A window over the infrared receiver of a classroom robot.

- Datum: the top face of the receiver case's roof, on the axis of a 9.2 mm hole. The roof is 1.5 mm thick.
- The sensor stands up through the hole. Its top is 7.3 mm above the roof, and its farthest point is 3.1 mm from the axis.
- It must pass 940 nm infrared from any side, and should hide the sensor from view.
- Under the roof there is free space 15 mm across and 3 mm deep round the hole. Above it, up to 20 mm may be used.
- Children will pull and knock it. It must not come out upward.
- 10,000 a year.

Polycarbonate stands knocks and can be tinted dark violet, which hides the sensor but lets infrared through.

Signals come from any side, so the window is round: a cylinder with a half-sphere on top, and a wall of 1.1 mm nearly everywhere. Outside it measures 9.0 mm, which leaves 0.1 mm all round in the hole. Inside it is 6.8 mm, so the sensor clears the wall by about 0.2 mm. It stands 11.5 mm above the roof, with 3 mm free over the middle of the sensor.

To keep it from being pulled out, it goes in from below. A flange 11.5 mm across and 1.1 thick bears on the roof's underside, 1.15 mm wider than the hole all round. It is glued there, but a pull loads the flange and not the glue.

The sides taper slightly above the roof, so the injection moulding leaves its tool. The gate is at the flange's rim, where it is out of sight.

The model, in build123d:

```python
"""Receiver dome."""

import math
from build123d import *

DRAFT, CORE_DRAFT = (math.tan(math.radians(angle)) for angle in (0.6, 1))  # of walls, and of round cores
RUN_PLAY = 0.2
RECEIVER_WALL = 1.5
DOME_D, DOME_H, DOME_WALL, DOME_FLANGE_D = 9.2, 11.5, 1.1, 11.5
TOP = (Align.CENTER, Align.CENTER, Align.MAX)


def dome_profile(less):
    """The dome's outside, or with less its inside; z = 0 is the top of its flange."""
    r, rise = (DOME_D - RUN_PLAY) / 2 - less, RECEIVER_WALL + DOME_H - less
    crown = r - (rise - r) * DRAFT
    with BuildSketch(Plane.XZ) as profile:
        with BuildLine():
            Polyline((0, rise), (0, -DOME_WALL), (r, -DOME_WALL), (r, RECEIVER_WALL), (crown, rise - crown))
            RadiusArc((crown, rise - crown), (0, rise), -crown)
        make_face()
    return profile.sketch


with BuildPart() as dome:
    revolve(dome_profile(0))
    Cylinder(DOME_FLANGE_D / 2, DOME_WALL, align=TOP)
    revolve(dome_profile(DOME_WALL), mode=Mode.SUBTRACT)

result = dome.part
```
